When the jointed drive shaft of a balancing machine is uncoupled from the rotor, its free end needs something to lie on inside a steel guard trough, from which it can be lifted straight up. Measured from the trough's inner floor, the shaft's axis runs 107 mm up; its 44 mm sleeve has a plain band between 86 and 100 mm from the joint that it hangs on, and turns at up to 1500 rpm when coupled. The trough is 120 mm wide inside, the loose shaft and its adapter press down with about 50 N, the air is dry with metal dust, and 40 rests a year are needed.

The rest must catch the sleeve after a short drop, yet never touch it while it turns. A 54 mm arc about the running axis leaves 5 mm round the 44 mm sleeve, so the loose shaft sinks by only about 3° (5 mm at 92 mm from the joint). The plate ends 15 mm below the axis. That leaves the arc open for lifting, with a horn 12 mm high on each side to stop the sleeve from rolling off.

S235 plate is laser cut to this outline and can be welded to the steel trough. It is 60 mm wide and 4 mm thick, and stands on edge within the sleeve's plain band. If the shaft is slid along while it lies there, friction of 0.3 x 50 = 15 N acts 80 mm above the foot: 15 x 80 / 160 = 7.5 MPa, which is little for this steel.

The part in CadQuery (millimetres):

```python
"""Shaft rest."""

import cadquery as cq

BED_H = 250
AXIS_H = 605  # shaft's axis above the top of the machine's bed
AXIS_Z = BED_H + AXIS_H
JOINT_SLEEVE_D = 44
REST_W = 60
REST_T = 4
REST_GAP = 5
REST_TOP_Z = 840
GUARD_T = 2
GUARD_LOW_Z = 746

rest = (
    cq.Workplane("XY")
    .box(REST_T, REST_W, REST_TOP_Z - GUARD_LOW_Z - GUARD_T, centered=(False, True, False))
    .edges("|X and >Z")
    .fillet(4)
)
sleeve_gap = (
    cq.Workplane("YZ")
    .center(0, AXIS_Z - GUARD_LOW_Z - GUARD_T)
    .circle(JOINT_SLEEVE_D / 2 + REST_GAP)
    .extrude(REST_T)
)

result = rest.cut(sleeve_gap)
```
